- Connects a robot's neck turning joint to the servo that nods its head.
- Datum: nodding axis; x sideways, y rearward, z up.
- Below: a servo horn 19 in diameter, its face at z −30 and its axis at y 15, with M2 threads on a 14 circle.
- Nodding servo: 33 wide along its axis, y −11 to 32, z ±16. M2 threads in both faces at y 28, z ±12. It is lowered in from above.
- The head's own bracket turns on the servo's two ends, 30° up and 80° down. Its cheeks have their inner faces at x ±20.5 and reach back to y 14 when level.
- Load: 4.0 N m at stall about the nodding axis; the head strikes the floor in falls.
- 20 pieces a year.

The servo can only be held by its tail, since the head's bracket turns round the rest. So this is a U of 2.5 mm 5052, laser-cut and folded twice: a base on the horn, and two sides behind y 16 that reach up to the tail's threads. Inside it is 33.2 wide, 0.1 of play on each side of the case, which the screws close. Outside it is 38.2, within the head's cheeks.

At stall each side takes 2.0 N m through two screws 24 apart, or 83 N each. The side is weakest just above z −4, where it narrows to 9 mm: 83 × 16 = 1330 N mm, about 40 MPa. The base is worse off: at each fold, 16 long, the 2.0 N m twists it, which gives 2000 / (0.30 × 16 × 2.5²) = 67 MPa of shear, equivalent to 67 × √3 = 116 MPa in tension. 5052-H32 yields at about 190 MPa, so the 2.5 sheet leaves a factor of only about 1.6 over stall for falls.

Four screws on the diagonals hold the base to the horn, with an 8 mm eye over its centre screw. The base's front is rounded and ends level with the horn.

The part in FreeCAD (millimetres):

```python
"""Neck bracket. Stands on the yaw horn and holds the tail of the pitch servo; the origin is on the pitch axis."""

import math
import FreeCAD as App
import Part
from FreeCAD import Vector

STOUT = 2.5
M2_CLEAR = 2.2
FORK_PLAY = 0.1  # on each side of what a folded fork is screwed to; the screws close it
# Kondo KRS-4014SHV
ARM_HALF_HIGH = 16.5
ARM_HORN_D, ARM_HORN_PCD, ARM_HORN_EYE = 19, 14, 8
NECK_AHEAD, NECK_HIGH, NECK_FLANGE = 15, 30, (16, 32, 17)  # the chin clears the trunk at any yaw and pitch


def outline(*corners):
    """A face through the corners (x, y) or (x, y, radius)."""
    spots = [Vector(c[0], c[1], 0) for c in corners]
    arcs = []
    for k, (corner, spot) in enumerate(zip(corners, spots)):
        if len(corner) == 2:
            arcs.append([spot])
            continue
        back = (spots[k - 1] - spot).normalize()
        ahead = (spots[(k + 1) % len(spots)] - spot).normalize()
        half, r = back.getAngle(ahead) / 2, corner[2]
        middle = spot + (back + ahead).normalize() * (r / math.sin(half) - r)
        arcs.append([spot + back * (r / math.tan(half)), middle, spot + ahead * (r / math.tan(half))])
    edges = []
    for arc, following in zip(arcs, arcs[1:] + arcs[:1]):
        if len(arc) == 3:
            edges.append(Part.Arc(*arc).toShape())
        if (arc[-1] - following[0]).Length > 1e-6:
            edges.append(Part.LineSegment(arc[-1], following[0]).toShape())
    return Part.Face(Part.Wire(edges))


def both_sides(*half):
    """Corners with their mirror images across the second axis."""
    return [*half, *((-c[0], *c[1:]) for c in reversed(half) if c[0])]


def way(degrees):
    return math.cos(math.radians(degrees)), math.sin(math.radians(degrees))


def ring(pcd, count=8, first=0, about=(0, 0)):
    return [(about[0] + pcd / 2 * c, about[1] + pcd / 2 * s) for c, s in (way(first + 360 * k / count) for k in range(count))]


def side_plane(x):
    """Looks toward +x; sketched in y and z."""
    return App.Placement(Vector(x, 0, 0), App.Rotation(Vector(1, 1, 1), 120))


ARM_TAIL_HOLES = [(28, y) for y in (-12, 12)]
ARM_FORK = ARM_HALF_HIGH + FORK_PLAY

front, rear, top = NECK_FLANGE
start, flat, nose = 2 * STOUT - NECK_HIGH, ARM_FORK - STOUT, NECK_AHEAD - ARM_HORN_D / 2

side = outline((front, start), (rear, start), (rear, top, 3), (front + 7, top, 3), (front + 7, -4, 6), (front, -18, 4))
side.Placement = side_plane(ARM_FORK)
side = side.extrude(Vector(STOUT, 0, 0))
side = side.cut([Part.makeCylinder(M2_CLEAR / 2, STOUT + 2, Vector(ARM_FORK - 1, y, z), Vector(1, 0, 0))
                 for y, z in ARM_TAIL_HOLES])

axis, along = Vector(flat, front, start), Vector(0, 1, 0)
bend = Part.makeBox(2 * STOUT, rear - front, 2 * STOUT, Vector(flat, front, -NECK_HIGH))
bend = bend.common(Part.makeCylinder(2 * STOUT, rear - front, axis, along))
bend = bend.cut(Part.makeCylinder(STOUT, rear - front, axis, along))

flange = side.fuse(bend)
mirrored = flange.mirror(Vector(0, 0, 0), Vector(1, 0, 0))

base = outline(*both_sides((flat, nose, 9), (flat, rear)))
base.translate(Vector(0, 0, -NECK_HIGH))
base = base.extrude(Vector(0, 0, STOUT))
horn_holes = [Part.makeCylinder(M2_CLEAR / 2, STOUT + 2, Vector(x, y, -NECK_HIGH - 1))
              for x, y in ring(ARM_HORN_PCD, 4, 45, (0, NECK_AHEAD))]
horn_holes.append(Part.makeCylinder(ARM_HORN_EYE / 2, STOUT + 2, Vector(0, NECK_AHEAD, -NECK_HIGH - 1)))
base = base.cut(horn_holes)

result = base.fuse([flange, mirrored]).removeSplitter()
Part.show(result)
```
